We want a rack for four drinks above a yacht's cockpit table, in reach of the helm. It must hold standard cans, 66 across and 0.5 kg each, and narrower glasses, while the boat heels.

Two vertical steel rods carry it, 7.938 in diameter and 86 each side of its centre. They come from below and end 14 above its underside. The table's leaves swing past about 6 below that underside, so nothing may hang lower. Overall width is limited to 450, to let people pass. Spray and spilt drink must run out. It should match a varnished teak table. 200 a year.

Teak matches the table. I rout the rack from one board, 404 × 94 × 40, grain lengthwise, and varnish it.

A plain through hole would let a can drop into the leaves' path. Each hole is therefore 68 across and 36 deep, over a ledge 4 thick. The ledge has a 44 mm opening, which carries a can or glass and still drains.

Heel settles the depth. A 0.5 kg can is about 168 tall, with its weight some 80 up and a foot only about 48 across. In a board 20 thick the holes would be 16 deep and their straight wall would end 13 up, so, friction aside, the can would tip out at about atan(24 / (80 − 13)) = 20° of heel, which a yacht reaches in a fresh breeze. In holes 36 deep the straight wall ends 33 up: the can stands until about atan(24 / (80 − 33)) = 27°, and then wedges between the walls after tilting about 6°. The extra 20 of board lies on top, away from the leaves.

The rods settle the spacing. The holes stand 41 and 134 from the centre, which leaves 25 of wood between the inner and outer hole on each side. The rod's socket, 8.1 across and 14 deep, fits there with 7 of wood to the nearer hole, and 26 remains above it, so the top stays unbroken. Along the sides 13 of wood is left beside the holes. Corners are rounded by 10 and the edges by 3, since people brush past it.

The model, in CadQuery:

```python
"""Cup rack."""

import cadquery as cq

EDGE_R = 3
RACK_L = 404
RACK_W = 94
RACK_T = 40  # makes the holes so deep that a can wedges in them when the boat heels
RACK_R = 10
CUP_D = 68
CUP_X = (-134, -41, 41, 134)
LEDGE_D, LEDGE_T = 44, 4  # cans and glasses stand on a ledge in each hole, above the swing of the leaves
UPRIGHT_X = 92
CRANK = 6
ROD_HOLE = 8.1
DOWEL_L = 14

cups = [(x, 0) for x in CUP_X]

result = (
    cq.Workplane("XY")
    .box(RACK_L, RACK_W, RACK_T, centered=(True, True, False))
    .edges("|Z")
    .fillet(RACK_R)
    .faces(">Z")
    .workplane()
    .pushPoints(cups)
    .hole(CUP_D, RACK_T - LEDGE_T)
    .faces("<Z or >Z")
    .edges()
    .fillet(EDGE_R)
    .faces("<Z")
    .workplane()
    .pushPoints(cups)
    .hole(LEDGE_D)
    .faces("<Z")
    .workplane()
    .pushPoints([(-(UPRIGHT_X - CRANK), 0), (UPRIGHT_X - CRANK, 0)])
    .hole(ROD_HOLE, DOWEL_L)
)
```
